The bond force of a wire bonder comes from a coil that moves in the ring gap of a permanent magnet. Wanted is the outer part of the magnetic circuit, which holds the magnet and leads its field back round the coil.

Heights are from the shelf it stands on, radii from the coil's nominal axis.

- Shelf: 8 mm thick, with a 4.5 mm hole on the axis, countersunk below for an M4 x 12 screw.
- Magnet: Ø20 x 10 mm, glued in on the axis. On it lies a steel pole disc, Ø20.5 x 8 mm.
- Coil: outside Ø27.6, with a Ø27.8 collar above the winding. It leans up to 5° and wanders up to 0.9 mm off the axis.
- The coil's former comes down to about 7 mm above the shelf at its lowest edge.
- Beside it stand a damper and a counterweight, both with their faces 20 mm from the axis.
- The coil has to give 3.0 N.
- Clean, dry air. We need 150 a year.

The field has to return from the magnet's underside to the outside of the coil, so the part is a steel cup. Low-carbon free-cutting steel conducts the field well and turns easily from bar; zinc plating keeps rust out of the gap.

The bore is Ø30. That leaves 1.2 mm round the winding, and about 0.2 mm at the collar where it wanders most. The outside is Ø36, 2 mm clear of damper and counterweight. The 3 mm wall between them has a section of π/4 x (36² - 30²) = 311 mm², practically the magnet's 314 mm², so the steel is no narrower a path than the magnet itself.

The floor is 6 mm thick. At the magnet's edge the field crosses π x 20 x 6 = 377 mm² of it. It also takes the M4 thread, which the screw enters by 4 mm without reaching the magnet.

The rim is 24 mm high: floor, magnet and pole disc together. So the wall faces the pole over its full height.

CAD program (OpenSCAD, mm):

```openscad
// Magnet pot.

$fn = 96;

POT_FLOOR = 6;
MAGNET_H = 10;
POLE_H = 8;
POT_BORE = 30;
POT_D = 36;

top = POT_FLOOR + MAGNET_H + POLE_H;

rotate_extrude()
    polygon([
        [2, 0],
        [POT_D / 2, 0],
        [POT_D / 2, top],
        [POT_BORE / 2, top],
        [POT_BORE / 2, POT_FLOOR],
        [2, POT_FLOOR]
    ]);
```
